Needed: the upper arm of a desktop robot, 2,000 a year. It is driven at the shoulder on its right side only and carries the forearm on both sides.

Across the arm, y is in mm to the right of the robot's middle plane. Along it, distances are from the shoulder axis.
- Shoulder, right: a servo horn with its bearing face at y 8.9. Its 7 mm hub points right, and its arm takes a 1.7 mm tapping screw 9.5 mm from the axis.
- Shoulder, left: a post with its face at y -5.1, and a nylon washer with a 4.8 mm sleeve, 1.2 mm long.
- The horn's centre screw, head 4.5 mm, goes in from the left along the axis once the arm is in place.
- Elbow, at 80 mm: separate M2.5 pivots left and right. The neighbouring plates have faces at y -12.9 and 17.8.
- Torque: 0.06 N·m held, 0.2 N·m stalled.
- Keep it under 12 g.

The shoulder fittings are close together and the elbow plates far apart, so the arm is a narrow channel whose ends step out. Two rails, 14.9 mm over their outsides, step out at 68 mm to 30.5 mm. That leaves 0.1 mm to the plate on each side.

Only the right rail is driven. A web behind the rails, from 29 to 50 mm, carries the drive across to the left one. It starts well beyond the horn's tip.

The sheet is 1 mm 5052. At the horn screw's hole the right rail alone sees 200 x 4 / 42 = 19 MPa at stall. The rails are 8 mm wide, and the right one grows to 10 mm round its 7.2 mm hub hole. The left rail's hole is 5 mm, which fits the washer's sleeve and lets the screw head through first.

One H-shaped blank is laser-cut. The steps are bent first, then the rails are folded up over a mandrel.

CAD program (build123d, mm):

```python
"""Upper arm. Along x from the shoulder; the web lies behind the rails at -y, and the horn's rail at -z.

z points left from the arm's own middle, which is at y 2.45 in the brief.
"""

from build123d import *

SHEET = 1  # links, turret and brackets
BEND_R = 1  # inside radius of every bend
END_PLAY = 0.1  # between plates on one pivot
M25_HOLE = 2.7
HORN_FACE = 12.1  # above the servo's mounting face
HORN_TIP_X = 13.5
HORN_SCREW_X = 9.5
HORN_SCREW_HOLE = 2
HORN_EYE_D, HORN_BOSS_D = 7.2, 10  # hole for the hub, and the link's end round it
BUSH_D = 4.8
BUSH_HOLE = BUSH_D + 0.2
TURRET_W = 42
LINK_L, LINK_W = 80, 8
STEP_X = 68  # where the upper arm's rails step out
WEB_FROM, WEB_TO = 29, 50
BRACKET_W = 36
WALL_Y = TURRET_W / 2 - SHEET
LAYER = SHEET + END_PLAY
RIGHT_BAR_Y = WALL_Y - END_PLAY
ELBOW_PLATE_Y = RIGHT_BAR_Y - LAYER
RIGHT_TAB_Y = ELBOW_PLATE_Y - LAYER
LEFT_FLANGE_Y = TURRET_W / 2 - BRACKET_W + SHEET
LEFT_BAR_Y = LEFT_FLANGE_Y + LAYER
LEFT_TAB_Y = LEFT_BAR_Y + LAYER
FORK_W = RIGHT_TAB_Y - LEFT_TAB_Y + SHEET  # over the upper arm's tabs
ARM_Y = RIGHT_TAB_Y - FORK_W / 2  # its middle
RAILS_W = 2 * (TURRET_W / 2 - HORN_FACE + SHEET - ARM_Y)  # over its rails


def bent_section(*corners):
    """The section of a bent sheet, from the corners of its middle line."""
    with BuildSketch(mode=Mode.PRIVATE) as section:
        with BuildLine():
            FilletPolyline(*corners, radius=BEND_R + SHEET / 2)
        trace(line_width=SHEET)
    return section.sketch


def horn_holes():
    """The eye for a horn's hub, and two holes along its arm."""
    with BuildSketch(mode=Mode.PRIVATE) as holes:
        Circle(HORN_EYE_D / 2)
        with Locations((HORN_SCREW_X, 0), (HORN_TIP_X, 0)):
            Circle(HORN_SCREW_HOLE / 2)
    return holes.sketch


rail_z, tab_z, back = (RAILS_W - SHEET) / 2, (FORK_W - SHEET) / 2, -(LINK_W / 2 + BEND_R + SHEET / 2)
rail = bent_section((0, rail_z), (STEP_X, rail_z), (STEP_X, tab_z), (LINK_L, tab_z))
web = bent_section((0, -rail_z), (back, -rail_z), (back, rail_z), (0, rail_z))
for_horn = horn_holes()
with BuildPart() as arm:
    extrude(Plane.XZ * rail, amount=LINK_W / 2, both=True)
    with Locations((0, 0, rail_z), (LINK_L, 0, tab_z)):
        Cylinder(LINK_W / 2, SHEET)
    mirror(about=Plane.XY)
    extrude(Plane.YZ.offset(WEB_FROM) * web, amount=WEB_TO - WEB_FROM, dir=(1, 0, 0))
    with Locations((0, 0, -rail_z)):
        Cylinder(HORN_BOSS_D / 2, SHEET)
    extrude(Plane.XY.offset(-rail_z) * for_horn, amount=SHEET, both=True, mode=Mode.SUBTRACT)
    Hole(BUSH_HOLE / 2)
    with Locations((LINK_L, 0)):
        Hole(M25_HOLE / 2)

result = arm.part
```
